This is the body and vacuum chamber of a robot's suction gripper; 500 a year. Datum: centre of its top face, Z up, mm.

- **Above:** a beam, with M6 screws from below at (±77, ±20) and 4 mm dowels at (±54, -27.5).
- **Below:** a 178 x 222 suction plate, top at Z -37, with a 1.5 gasket squeezed to 1. M5 screws at (±83, ±105), 4 mm dowels at (71, -106) and (-71, 106). On it lies a 162 x 200 valve plate; its screw heads reach Z -33.35. It has 8 mm openings at (±42, ±63).
- **Inside:** two 19.5 mm ejector cartridges along Y at X ±54, Z -20. They enter from Y -111 by M22 x 1, seal on 20 mm, and draw between Y 50 and -24. A bush seats near Y 84.
- **Ports on top:** G1/4 (±54, 93), G1/2 (±54, -95), G1/8 (±77, -76) and (±34, 67).

Vacuum reaches -80 kPa and pushes the suction plate up with 2,760 N.

The part has to join a chamber, two long bores and eight ports without leaks, so I mill it from one 6061-T6 plate, to 178 x 222 x 37 mm over its lands, and black anodise it. The bores are drilled and reamed while the block is solid; the pockets follow from below.

Each bore keeps at least 5.5 mm of metal to the pockets beside it, except along its window, where 3 mm remains. Under it, the chamber's ledge leaves 2.5 mm, and 2 mm where the bore widens to 21 mm at its mouth. A 26 x 86 mm window opens the cartridge's drawing length to the chamber. Between the bores, three bays go up to a 3 mm ceiling. Ribs limit the middle one to 70 mm, so at -80 kPa it sees about 0.34 x 0.08 x 70² / 3² = 15 MPa.

Four 8 mm lands, 1 mm high, set the gasket's gap at the corner screws. Four 7 mm posts pass through the valve plate's openings and end level with the lands, so the suction plate bears on eight points. The ledge at Z -32.5 clears the screw heads by 0.85 mm.

A 20 degree cone leads the cartridge's O-ring into its seat.

The model, in FreeCAD:

```python
"""Housing."""

import math
import FreeCAD as App
import Part
from FreeCAD import Vector


class Thread:
    def __init__(self, d, pitch, drill):
        self.d, self.pitch, self.drill = d, pitch, drill


G1_8, G1_4 = Thread(9.728, 0.907, 8.8), Thread(13.157, 1.337, 11.8)
G1_2 = Thread(20.955, 1.814, 19)
M22 = Thread(22, 1, 21)
DRILL_POINT = 118
LENGTH, WIDTH, CORNER_R = 178, 222, 5
HOUSING_H = 36
GASKET_GAP = 1
LAND_D = 8
PLATE_TOP = -HOUSING_H - GASKET_GAP
SCREW_INSET, CORNER_HOLE, CORNER_SINK_D, CORNER_SINK_H = 6, 5.5, 9.5, 5.2
CORNERS = [(i * (LENGTH / 2 - SCREW_INSET), j * (WIDTH / 2 - SCREW_INSET)) for i in (1, -1) for j in (1, -1)]
DOWELS = [(71, -106), (-71, 106)]
DOWEL_D = 4
DOWEL_IN = 4
DOWEL_PRESS = 3.98
DOWEL_SLIP = 4.05
SLIP_DEPTH = 4.5
DOWEL_DEPTH = 5
CHAMBER_L, CHAMBER_W, CHAMBER_R, BAY_L, BAY_W, POCKET_R = 168, 202, 12, 76, 212, 7
LEDGE_Z, CEILING_T, SCREW_SEAT_T, RIB_Y, RIB_T, BOSS_R = -32.5, 3, 4.5, 37, 4, 8
SIDE_POCKET_W, SIDE_POCKET_L, SIDE_POCKET_Y = 14, 162, 14
SIDE_POCKET_X = (CHAMBER_L - SIDE_POCKET_W) / 2
EJECTOR_X, SUPPLY_Y, EXHAUST_Y = 54, 93, -95
SUPPLY_PORTS = [(i * EJECTOR_X, SUPPLY_Y) for i in (1, -1)]
EXHAUST_PORTS = [(i * EJECTOR_X, EXHAUST_Y) for i in (1, -1)]
BLOW_PORTS = [(i * 77, -76) for i in (1, -1)]
GAUGE_PORTS = [(i * 34, 67) for i in (1, -1)]
SUPPLY_TAP, SUPPLY_DRILL = 14, 23  # 11 of full thread, for a parallel G1/4 or a taper R1/4 stud
EXHAUST_TAP, EXHAUST_DRILL = 17.7, 20.5  # takes 14 of a G1/2 stud to ISO 1179; the thread is whole to a depth of 9, then the ejector bore cuts into it
SMALL_TAP, SMALL_DRILL, SMALL_PASSAGE = 8, 10, 4
EJECTOR_Z, BORE_D, BORE_TIP_Y, MOUTH_END_Y, RETAINER_TAP = -20, 20, 89, -63.5, 6.7
REAM_STOCK, REAM_SHORT = 0.3, 0.6
WINDOW_W, WINDOW_L, WINDOW_Y, WINDOW_TOP = 26, 86, 13, -7.5
RING_LEAD = 20
CELL_PITCH = 21
POST_D = 7
POSTS = [(i * 2 * CELL_PITCH, j * 3 * CELL_PITCH) for i in (1, -1) for j in (1, -1)]
SLOT_PITCH = 40
BEAM_SCREWS = [(i * SIDE_POCKET_X, j * SLOT_PITCH / 2) for i in (1, -1) for j in (1, -1)]
BEAM_SCREW_HOLE = 6.6
BEAM_DOWELS = [(i * EJECTOR_X, -27.5) for i in (1, -1)]  # they enter the beam beside a slot in its underside


def point(d, angle=DRILL_POINT):
    """Height of the cone that a drill leaves."""
    return d / 2 / math.tan(math.radians(angle / 2))


def turned(outline):
    """A body of revolution about Z from (diameter, z) corners."""
    points = [Vector(d / 2, 0, z) for d, z in outline]
    side = Part.Face(Part.makePolygon(points + points[:1]))
    return side.revolve(Vector(0, 0, 0), Vector(0, 0, 1), 360)


def drilled(*steps, pointed=True):
    """The room of a stepped hole that goes down from z = 0; each step is (diameter, depth)."""
    outline, top = [(0, 0)], 0
    for d, depth in steps:
        outline += [(d, -top), (d, -depth)]
        top = depth
    return turned(outline + [(0, -top - (point(steps[-1][0]) if pointed else 0))])


def rounded_box(length, width, radius, top, x=0, y=0):
    """A block with rounded upright edges that goes down from its top, centred on (x, y)."""
    box = Part.makeBox(length, width, HOUSING_H, Vector(x - length / 2, y - width / 2, top - HOUSING_H))
    upright = [e for e in box.Edges if abs(e.Vertexes[0].Z - e.Vertexes[1].Z) > 1]
    return box.makeFillet(radius, upright)


def corner_arc(centre, start, end):
    """The short arc from start to end about a centre."""
    middle = ((start - centre) + (end - centre)).normalize() * (start - centre).Length
    return Part.Arc(start, centre + middle, end).toShape()


def gauge_bay():
    """The bay that leaves a boss round each gauge port."""
    z = -CEILING_T
    inner_x = BAY_L / 2 - POCKET_R
    gauge_x, gauge_y = GAUGE_PORTS[0]
    boss = Vector(gauge_x, gauge_y, z)
    rise = math.sqrt((BOSS_R + POCKET_R) ** 2 - (gauge_x - inner_x) ** 2)
    out, up = Vector(POCKET_R, 0, 0), Vector(0, POCKET_R, 0)

    # centres of the rounded corners on the right side, from the rib outward
    first = Vector(inner_x, RIB_Y + RIB_T / 2 + POCKET_R, z)
    below = Vector(inner_x, gauge_y - rise, z)
    above = Vector(inner_x, gauge_y + rise, z)
    last = Vector(inner_x, BAY_W / 2 - POCKET_R, z)
    boss_start = boss + (below - boss) * (BOSS_R / (BOSS_R + POCKET_R))
    boss_end = boss + (above - boss) * (BOSS_R / (BOSS_R + POCKET_R))

    right = [
        corner_arc(first, first - up, first + out),
        Part.makeLine(first + out, below + out),
        corner_arc(below, below + out, boss_start),
        Part.Arc(boss_start, boss - Vector(BOSS_R, 0, 0), boss_end).toShape(),
        corner_arc(above, boss_end, above + out),
        Part.makeLine(above + out, last + out),
        corner_arc(last, last + out, last + up),
    ]
    left = [e.mirror(Vector(0, 0, 0), Vector(1, 0, 0)) for e in reversed(right)]
    near, far = [Part.makeLine(p, Vector(-p.x, p.y, p.z)) for p in (first - up, last + up)]
    wire = Part.Wire(right + [far] + left + [near])
    return Part.Face(wire).extrude(Vector(0, 0, -HOUSING_H))


def deep_bays():
    """Three deep bays between the ejectors."""
    rib_in, rib_out = RIB_Y - RIB_T / 2, RIB_Y + RIB_T / 2
    return [
        gauge_bay(),
        rounded_box(BAY_L, 2 * rib_in, POCKET_R, -CEILING_T),
        rounded_box(BAY_L, BAY_W / 2 - rib_out, POCKET_R, -CEILING_T, 0, -(BAY_W / 2 + rib_out) / 2),
    ]


def side_pocket(x):
    """A pocket outside each ejector, whose floor seats the beam screws."""
    r, z = SIDE_POCKET_W / 2, -SCREW_SEAT_T
    low, high = SIDE_POCKET_Y - SIDE_POCKET_L / 2 + r, SIDE_POCKET_Y + SIDE_POCKET_L / 2 - r
    a, b = Vector(x + r, low, z), Vector(x + r, high, z)
    c, d = Vector(x - r, high, z), Vector(x - r, low, z)
    wire = Part.Wire([
        Part.makeLine(a, b),
        Part.Arc(b, Vector(x, high + r, z), c).toShape(),
        Part.makeLine(c, d),
        Part.Arc(d, Vector(x, low - r, z), a).toShape(),
    ])
    return Part.Face(wire).extrude(Vector(0, 0, -HOUSING_H))


def window(x):
    """A pocket round the ports of each cartridge."""
    return rounded_box(WINDOW_W, WINDOW_L, POCKET_R, WINDOW_TOP, x, WINDOW_Y)


MOUTH_DEPTH, BORE_DEPTH = WIDTH / 2 + MOUTH_END_Y, WIDTH / 2 + BORE_TIP_Y
BORE_DRILL = BORE_D - REAM_STOCK
REAM_DEPTH = BORE_DEPTH - point(BORE_DRILL) - REAM_SHORT


def bore_outline():
    """An ejector bore from its threaded mouth inward: the O-ring's lead-in, the reamed length and the drill's point."""
    return [(0, 0), (M22.d, 0), (M22.d, -RETAINER_TAP), (M22.drill, -RETAINER_TAP), (M22.drill, -MOUTH_DEPTH), (BORE_D, -MOUTH_DEPTH - point(M22.drill - BORE_D, 2 * RING_LEAD)),
            (BORE_D, -REAM_DEPTH), (BORE_DRILL, -REAM_DEPTH), (BORE_DRILL, -REAM_DEPTH - REAM_SHORT), (0, -BORE_DEPTH)]


def dowel_hole(tight):
    """A dowel is pressed down to the end of its tight hole, and has room to spare in its slip hole."""
    return drilled((DOWEL_PRESS, DOWEL_IN) if tight else (DOWEL_SLIP, SLIP_DEPTH), (DOWEL_D - 0.2, DOWEL_DEPTH))


small_port = turned([(0, 0), (G1_8.d, 0), (G1_8.d, -SMALL_TAP), (G1_8.drill, -SMALL_TAP), (G1_8.drill, -SMALL_DRILL),
                     (SMALL_PASSAGE, -SMALL_DRILL - point(G1_8.drill - SMALL_PASSAGE)), (SMALL_PASSAGE, -HOUSING_H), (0, -HOUSING_H)])
supply_port = drilled((G1_4.d, SUPPLY_TAP), (G1_4.drill, SUPPLY_DRILL))
exhaust_port = drilled((G1_2.d, EXHAUST_TAP), (G1_2.drill, EXHAUST_DRILL), pointed=False)
ejector_bore = turned(bore_outline()).rotated(Vector(0, 0, 0), Vector(1, 0, 0), 90)
dowel_seat = dowel_hole(tight=True)
corner_hole = drilled((CORNER_SINK_D, CORNER_SINK_H), (CORNER_HOLE, HOUSING_H + GASKET_GAP + 1), pointed=False)
beam_screw_hole = Part.makeCylinder(BEAM_SCREW_HOLE / 2, HOUSING_H, Vector(0, 0, -HOUSING_H))

housing = rounded_box(LENGTH, WIDTH, CORNER_R, 0)
housing = housing.fuse([Part.makeCylinder(LAND_D / 2, GASKET_GAP, Vector(x, y, PLATE_TOP)) for x, y in CORNERS])

housing = housing.cut(rounded_box(CHAMBER_L, CHAMBER_W, CHAMBER_R, LEDGE_Z))
for bay in deep_bays():
    housing = housing.cut(bay)
for i in (1, -1):
    housing = housing.cut(side_pocket(i * SIDE_POCKET_X))
    housing = housing.cut(window(i * EJECTOR_X))
housing = housing.removeSplitter()

housing = housing.fuse([Part.makeCylinder(POST_D / 2, LEDGE_Z - PLATE_TOP, Vector(x, y, PLATE_TOP)) for x, y in POSTS])

for places, port in ((CORNERS, corner_hole), (BEAM_SCREWS, beam_screw_hole), (SUPPLY_PORTS, supply_port), (EXHAUST_PORTS, exhaust_port),
                     (BLOW_PORTS + GAUGE_PORTS, small_port), (BEAM_DOWELS, dowel_seat)):
    for x, y in places:
        housing = housing.cut(port.translated(Vector(x, y, 0)))
for i in (1, -1):
    housing = housing.cut(ejector_bore.translated(Vector(i * EJECTOR_X, -WIDTH / 2, EJECTOR_Z)))
dowel_seat_up = dowel_seat.rotated(Vector(0, 0, 0), Vector(1, 0, 0), 180)
for x, y in DOWELS:
    housing = housing.cut(dowel_seat_up.translated(Vector(x, y, -HOUSING_H)))

result = housing.removeSplitter()
Part.show(result)
```
